A small display console sits on the handlebar of a stair climber. Its hood is a top with skirts 28 mm deep, open below; the part wanted closes it and carries the display.

Positions are from the display's centre, seen from above; "rear" is towards the operator.
- The side skirts' inner faces are 72 mm to the left and right, from 30 mm in front to 3 mm in front. From there the hood narrows to 58 mm wide inside at its rear skirt, 53 mm behind.
- The front has no skirt. The 22 mm handlebar runs across it under the top, its middle 42.5 mm in front and 17 mm above the hood's lower edge.
- M4 screws come through the side skirts 17 mm in front, 14 mm above the hood's lower edge.
- The display weighs 110 g, stands on the floor and has M3 threads on a 72 × 42 mm pattern in its base.
- Three cables enter from below, in 12 mm grommets: 54 mm to each side and 18 mm in front, and in the middle 38 mm behind.
- Rain and knocks. 300 a year.

The floor must come out with the display on it, so that the wiring can be reached. I make it a laser-cut tray of 1.2 mm DC01 with two flanges and a front lip bent up, painted against the rain, and fasten it through the hood's sides.

Over the flanges it is 143.6 mm wide, which leaves 0.2 mm a side in the hood. They stand only along the straight part of the skirts, 25 mm long and 21.4 mm high. That avoids bends along the slanted sides. The M4 screws at 14 mm set that height: an M4 clinch nut asks for about 7 mm from its hole's centre to the top edge. Here it has 7.4 mm; flanges 1 mm lower would leave only 6.4 mm. Each flange has a 5.4 mm hole for a clinch nut, since the sheet is too thin to tap.

Behind the flanges the outline narrows with the hood. Four 3.4 mm holes on the 72 × 42 mm pattern hold the display from below, and three 12 mm holes take the cable grommets.

At the front a plain edge would not close the hood: between it and the handlebar a gap of 9 mm would stay open to splashes. So the front edge has a lip bent up to 10 mm above the floor's underside, ending 2 mm short of the side bends. That leaves just over 1 mm to the bar.

CAD program (CadQuery, mm):

```python
"""Console floor. Its underside, z = 0, is level with the hood's lower edge; the display's centre is at y = -27, and the rear is towards +y."""

import math
import cadquery as cq

BAR_TUBE = (22, 1.5)
BOX_T = 1.2
CLEAR = {3: 3.4, 4: 4.5, 5: 5.5, 6: 6.6, 8: 8.5, 10: 10.5, 12: 12.5}  # clearance holes
CLINCH_HOLE = 5.4
COVER_PLAY = 0.2
BAR_Z = 845
CONSOLE_Z, CONSOLE_DEEP, CONSOLE_T = BAR_Z + BAR_TUBE[0] / 2, 28, 2
CONSOLE = [(70, -57), (70, -30), (28, 24)]  # corners of the flat top
DISPLAY_Y = -27
DISPLAY_HOLES = (72, 42)
CONSOLE_SCREW, CONSOLE_CABLES = (-44, 842), [(54, -45), (-54, -45), (0, 11)]


def flange(a, b, height, t):
    """A bend up along the edge a to b of the floor, with its flange, which stands to the left of that edge."""
    length = math.dist(a, b)
    along = cq.Vector((b[0] - a[0]) / length, (b[1] - a[1]) / length, 0)
    outward = cq.Vector(0, 0, 1).cross(along)
    r, k = 2 * t, math.sqrt(0.5)  # outer radius; the inner one is t
    return (
        cq.Workplane(cq.Plane(origin=(*a, 0), xDir=outward, normal=along))
        .moveTo(0, 0)
        .threePointArc((r * k, r - r * k), (r, r))
        .lineTo(r, r + height)
        .lineTo(r - t, r + height)
        .lineTo(r - t, r)
        .threePointArc((t * k, r - t * k), (0, t))
        .close()
        .extrude(length)
    )


CONSOLE_INSIDE = CONSOLE[0][0] + CONSOLE_T

half = CONSOLE_INSIDE - COVER_PLAY - 2 * BOX_T
side = [(half, CONSOLE[0][1]), (half, CONSOLE[1][1] + 3), (CONSOLE[2][0], CONSOLE[2][1] + 1.5)]
floor = (
    cq.Workplane("XY")
    .polyline(side + [(-x, y) for x, y in side[::-1]])
    .close()
    .pushPoints(CONSOLE_CABLES)
    .circle(12 / 2)  # grommets
    .center(0, DISPLAY_Y)
    .rarray(*DISPLAY_HOLES, 2, 2)
    .circle(CLEAR[3] / 2)
    .extrude(BOX_T)
)
for s in (1, -1):
    a, b = [(s * half, CONSOLE[1][1] - 2), (s * half, CONSOLE[0][1])][::s]
    floor = floor.union(flange(a, b, 19, BOX_T))
a, b = (half - 2, CONSOLE[0][1]), (2 - half, CONSOLE[0][1])
floor = floor.union(flange(a, b, 10 - 2 * BOX_T, BOX_T))  # closes the front up to the handlebar

screw_holes = (
    cq.Workplane("YZ")
    .center(CONSOLE_SCREW[0], CONSOLE_SCREW[1] - CONSOLE_Z + CONSOLE_DEEP)
    .circle(CLINCH_HOLE / 2)
    .extrude(CONSOLE_INSIDE + 1, both=True)
)

result = floor.cut(screw_holes)
```
